Background: a 1:50 toy backhoe loader has its two axles in slots that open downward. This piece shuts them in and holds up the digger's frame. Datum: the chassis' underside, midway between the axles; y runs backward, z up.

- Chassis underside: 14 mm wide from y −29 to 40, with housings 5 mm wide out to x ±15 at y ±23.5.
- Axles: 2 mm across, centres at z 3, in slots 2.5 mm wide at the mouth. They must turn freely.
- Posts on the middle line reach down through the piece: 2.6 mm across at y −18 and −11, to z −3.3; 3 mm across at y 34.5, to z −3.5.
- The digger frame's tongue lies round the rear post with its underside at z 0.3, and must be clamped upward against the post's shoulder, 4.2 mm across at z 1.8.
- Loads: 20 N down from the tongue; the toy, 2.5 N, hung by one wheel.
- 60,000 a year.

The piece has to close two slots, clamp one tongue and give three posts something to be spun over against. Zinc die casting suits that: it takes the spinning force without creeping, and gives the steps in height for nothing.

It is a plate 1.6 mm thick that follows the chassis' spine, with a cross arm under each pair of housings. On each arm a rib 1.4 mm wide rises 1.85 mm into the slots. The axle's underside is at 2.0 mm, so 0.15 mm stays free and the axle can't drop.

The post holes are 2.8 mm and, at the rear, 3.2 mm, which leaves 0.2 mm for paint and scatter. Round the rear hole a pad 5.7 mm across stands 0.3 mm high and meets the tongue. The 20 N spread over its 17 mm² is only about 1 MPa. All the raised features face up, so the tool parts at the flat underside and needs no slides. The cover is painted like the chassis.

The model, in OpenSCAD:

```openscad
// Axle cover. Here z is measured from the ground: the chassis' underside, z 0 in the brief, is at KEEL.

$fn = 96;

DRAFT = 1;
POST_D = 2.6;
PLAY = 0.2;
AXLES = [-23.5, 23.5];
TYRE_R = 14;
KEEL = 11;
SPINE_X = 7;
CHASSIS_FRONT = -29;
CHASSIS_TAIL = 40;
HOUSING_X = 15;
HOUSING_W = 5;
AXLE_SLOT = 2.3;
BODY_POSTS = [-18, -11];
TAIL_POST = 34.5;
TAIL_POST_D = 4.2;
TAIL_STUD_D = 3;
COVER_T = 1.6;
TONGUES = [[11.3, 3.2], [21.2, 4.6]];  // the digger frame's lower and upper tongue: height of the underside, and hole
EPS = 0.01;

// A thin plate with round corners.
module plate(x, y, radius) {
    linear_extrude(EPS)
        offset(r = radius)
            square([x - 2 * radius, y - 2 * radius], center = true);
}

// A drafted block with round corners.
module block(x0, x1, y0, y1, top, base = KEEL, radius = 0.8) {
    inset = (top - base) * tan(DRAFT);
    hull() {
        translate([(x0 + x1) / 2, (y0 + y1) / 2, base])
            plate(x1 - x0, y1 - y0, radius);
        translate([(x0 + x1) / 2, (y0 + y1) / 2, top - EPS])
            plate(x1 - x0 - 2 * inset, y1 - y0 - 2 * inset, radius);
    }
}

// Cylinders along z, d across, one at each point.
module column(points, d, z0, z1) {
    for (p = points)
        translate([p[0], p[1], z0])
            cylinder(d = d, h = z1 - z0);
}

module cover() {
    difference() {
        union() {
            block(-SPINE_X, SPINE_X, CHASSIS_FRONT, CHASSIS_TAIL - PLAY, KEEL, KEEL - COVER_T);
            for (y = AXLES) {
                block(-HOUSING_X, HOUSING_X, y - HOUSING_W / 2, y + HOUSING_W / 2, KEEL, KEEL - COVER_T);
                block(0.5 - HOUSING_X, HOUSING_X - 0.5, y - 0.7, y + 0.7,
                      TYRE_R - AXLE_SLOT / 2, KEEL - EPS, radius = 0.4);
            }
            column([[0, TAIL_POST]], TAIL_POST_D + 1.5, KEEL - EPS, TONGUES[0][0]);
        }
        column([for (y = BODY_POSTS) [0, y]], POST_D + PLAY, 0, KEEL + EPS);
        column([[0, TAIL_POST]], TAIL_STUD_D + PLAY, 0, TYRE_R);
    }
}

cover();
```
